A toy drone's camera is tilted by a micro servo through one pair of gears. Design the gear on the servo's shaft.

Datum: the shaft's axis, and the face where its flat begins, 0.3 mm beyond the servo's bearing.
- Shaft: 3 mm across with a flat 1 mm from the axis, 3 mm long from the datum face.
- Driven wheel: acetal, module 0.5, 28 teeth, 20° pressure angle, 3 mm wide, level with the shaft's length. Its axis lies 12 mm away.
- With the camera level, the shaft's flat faces forward. The wheel's axis then lies 8° above forward, and the wheel has a tooth gap on the line of centres.
- The servo turns 150°; the camera needs 90°.
- Torque: 7 mN m at stall.
- A rib 0.4 mm beyond the shaft's end keeps the gear on.
- It runs dry, quietly and slowly. One an aircraft, 100,000 a year.

The centre distance settles the size: 12 mm at module 0.5 is 48 teeth in all, so the pinion has 20. The camera's 90° then takes 126° of the servo, inside its 150°.

At stall the teeth carry 0.007 / 0.005 = 1.4 N. Over a 3 mm face that bends them with about 3 MPa, so a moulded plastic gear is ample. I choose PA6 because it runs dry against acetal with less wear and squeak than acetal on itself.

The bore follows the shaft's flat and is 0.06 mm tighter than its diameter. The flat carries the torque and the press fit takes out the shake; the rib beyond only has to stop it creeping.

One tooth stands 8° from the flat's direction, so it drops into the wheel's gap with the camera level and the flat forward. The gears would also mesh a tooth out, which is 18° of the servo and 13° of the camera, so the servo is driven to its level position before the two are brought together. Each flank is set back 0.04 mm, which keeps the pair from binding when the moulded centres vary.

CAD program (FreeCAD, mm):

```python
"""Tilt pinion. The shaft's axis is x, and the datum face lies at x = 12.4, with the servo on its -x side; +y is forward and +z up."""

import math
import FreeCAD as App
import Part
from FreeCAD import Vector

GEAR_MODULE = 0.5
PINION_TEETH = 20
GEAR_X = 12.4
GEAR_W = 3
SERVO_DIP = 8  # the servo's shaft lies so many degrees under the tilt axis
SERVO_SHAFT = 3
SERVO_FLAT = 1


def polar(r, degrees):
    return Vector(GEAR_X, r * math.cos(math.radians(degrees)), r * math.sin(math.radians(degrees)))


def spline(points):
    curve = Part.BSplineCurve()
    curve.interpolate(points)
    return curve.toShape()


def d_section(d, flat, x0, x1):
    """A shaft along x with a flat on its +y side."""
    r = d / 2
    z = math.sqrt(r**2 - flat**2)
    top, bottom = Vector(x0, flat, z), Vector(x0, flat, -z)
    arc = Part.Arc(top, Vector(x0, -r, 0), bottom).toShape()
    wire = Part.Wire([arc, Part.makeLine(bottom, top)])
    return Part.Face(wire).extrude(Vector(x1 - x0, 0, 0))


def spur_gear(teeth, first):
    """Involute teeth, 20 degrees, about x from GEAR_X; one tooth stands at the angle first, from +y."""
    pitch, pressure = GEAR_MODULE * teeth / 2, math.radians(20)
    base, root, tip = pitch * math.cos(pressure), pitch - 1.25 * GEAR_MODULE, pitch + GEAR_MODULE
    involute = lambda r: math.tan(a := math.acos(min(base / r, 1))) - a
    half = lambda r: math.degrees((math.pi * GEAR_MODULE / 4 - 0.04) / pitch + involute(pitch) - involute(r))
    radii = [max(root, base) + (tip - max(root, base)) * k / 3 for k in range(4)]
    edges = []
    for a in (first + 360 * k / teeth for k in range(teeth)):
        up, down = ([polar(r, a + s * half(r)) for r in radii] for s in (-1, 1))
        edges.append(spline(up))
        edges.append(Part.makeLine(up[-1], down[-1]))
        edges.append(spline(down[::-1]))
        after = a + 360 / teeth - half(root)
        gap = [down[0], polar(root, a + half(root) + 0.6), polar(root, after - 0.6), polar(radii[0], after)]
        edges.extend(Part.makePolygon(gap).Edges)
    return Part.Face(Part.Wire(edges)).extrude(Vector(GEAR_W, 0, 0))


pinion = spur_gear(PINION_TEETH, SERVO_DIP)
pinion = pinion.cut(d_section(SERVO_SHAFT - 0.06, SERVO_FLAT - 0.01, GEAR_X - 1, GEAR_X + GEAR_W + 1))

result = pinion
Part.show(result)
```
